This spring contact joins a solder ball on a wafer to a gold pad, and 120,000 are needed a year. Measured back from the head's wafer face, it passes a 0.4 mm round hole from 0 to 0.6 mm, free space, a loose 0.125 mm sheet that lies between 4.7 and 5.05 mm, and a second 0.4 mm hole in line from 5.05 to 5.9 mm, and meets its pad at 6.3 mm; neighbours stand at 0.5 mm pitch, all turned 45° to the grid. The sheet's round-ended slot, 0.6 by 0.2 mm and centred 0.06 mm off the holes' line, keeps it from turning, and the whole contact must drop through it. The pad must always press it 0.06 mm on to the first plate; the wafer then pushes its tip in by 0.08 mm, at 1 to 3 gf, and by error 0.125 mm, with at least 0.15 mm still proud; it carries 0.5 A at up to 85 °C and must not fall out of either hole.

A spring this soft has to be a very thin beam, and it must also conduct. Mill-hardened beryllium copper does both, with a yield of about 1,000 MPa. The outline is flat, so it is wire-eroded from 0.15 mm foil.

The beam is 0.024 mm wide and 3.91 mm long, with a 0.456 mm bow. Straight, it would resist up to 5.9 gf before buckling. Bowed, it gives about 1.9 gf and 430 MPa at 0.08 mm, and an estimated 550 MPa at 0.125 mm.

The blades at both ends are 0.36 mm wide, 0.39 mm across corners, and slide in the 0.4 mm holes. A 0.12 mm shoulder at each end of the beam cannot enter them. The whole contact, bow included, lies within 0.48 by 0.15 mm, so it passes the sheet's slot. A small relief beside the front shoulder lets it land on its flat.

Length is 0.35 mm of tip, 6.3 mm to the pad and 0.06 mm of preload: 6.71 mm. The tip tapers to a 0.012 mm square to break the ball's oxide. Heel and tip lie on one line.

The model, in CadQuery:

```python
"""Probe. y runs from the heel's end towards the wafer; the head's wafer face is at y = 6.36."""

from math import radians, tan
import cadquery as cq

FOIL = 0.15
BLADE_W = 0.36
BEAM_W = 0.024
ROOT_R = 0.15
SHOULDER_W, SHOULDER_L = 0.12, 0.15  # one at each end of the beam: neither passes a guide hole, so the head keeps its probes
HEEL_L, HEEL_POINT, HEEL_FLAT = 1.7, 0.25, 0.06
TIP_PROUD, TIP_POINT, TIP_FLAT, TIP_BEVEL = 0.35, 0.3, 0.012, 15
PRELOAD = 0.06
PLATE_T = 1.2
SPACER_T = 3.5
WEB = 0.6
SHIM_T = 0.3
SEAT = 2.5
TRANSFORMER_T = 1.2
BOARD_T = 4.8
STIFFENER_T = 9.6
Z_FRAME = STIFFENER_T + BOARD_T
Z_PADS = Z_FRAME + TRANSFORMER_T  # without the 0.05 to 0.1 of solder, which the shim makes up
Z_HEAD = Z_FRAME + SEAT + SHIM_T
Z_LOWER = Z_HEAD + SPACER_T
Z_FACE = Z_LOWER + PLATE_T
PROBE_L = Z_FACE + TIP_PROUD - Z_PADS + PRELOAD  # free length
SHOULDER_Y = PROBE_L - TIP_PROUD - WEB


def probe_blank():
    """The bow lies within the shoulders' width; heel and tip are on the y axis, in the beam's line of thrust."""
    edge = BLADE_W / 2
    back, bow = -edge - SHOULDER_W, BLADE_W + SHOULDER_W - BEAM_W
    front = back + BEAM_W
    top = SHOULDER_Y - SHOULDER_L
    quarter = (top - HEEL_L) / 4
    bend = (quarter**2 + (bow / 2) ** 2) / bow  # radius of all the beam's arcs
    ramp = (-edge, HEEL_L - SHOULDER_L - SHOULDER_W)
    blank = (
        cq.Workplane("XY")
        .moveTo(HEEL_FLAT / 2, 0)
        .lineTo(edge, HEEL_POINT)
        .lineTo(edge, HEEL_L)
        .lineTo(front, HEEL_L)
        .radiusArc((front + bow / 2, HEEL_L + quarter), bend)
        .radiusArc((front + bow / 2, top - quarter), -bend)
        .radiusArc((front, top), bend)
        .lineTo(edge, top)
        .lineTo(edge, PROBE_L - TIP_POINT)
        .lineTo(TIP_FLAT / 2, PROBE_L)
        .lineTo(-TIP_FLAT / 2, PROBE_L)
        .lineTo(-edge, PROBE_L - TIP_POINT)
        .lineTo(-edge, SHOULDER_Y + 2 * ROOT_R)
        # relief, so that the shoulder lands on its flat
        .threePointArc((-edge + ROOT_R, SHOULDER_Y + ROOT_R), (-edge, SHOULDER_Y))
        .lineTo(back, SHOULDER_Y)
        .lineTo(back, top)
        .radiusArc((back + bow / 2, top - quarter), -bend)
        .radiusArc((back + bow / 2, HEEL_L + quarter), bend)
        .radiusArc((back, HEEL_L), -bend)
        .lineTo(back, HEEL_L - SHOULDER_L)
        .lineTo(*ramp)
        .lineTo(-edge, HEEL_POINT)
        .lineTo(-HEEL_FLAT / 2, 0)
        .close()
        .extrude(FOIL)
    )
    for x, y in (ramp, (front, HEEL_L), (front, top)):
        blank = blank.edges(cq.selectors.NearestToPointSelector((x, y, FOIL / 2))).fillet(ROOT_R)
    return blank


bevel = (FOIL - TIP_FLAT) / 2
probe = probe_blank()
for z, rise in ((0, bevel), (FOIL, -bevel)):
    probe = probe.cut(
        cq.Workplane("YZ")
        .polyline([(PROBE_L - bevel / tan(radians(TIP_BEVEL)), z), (PROBE_L, z), (PROBE_L, z + rise)])
        .close()
        .extrude(BLADE_W, both=True)
    )

result = probe
```
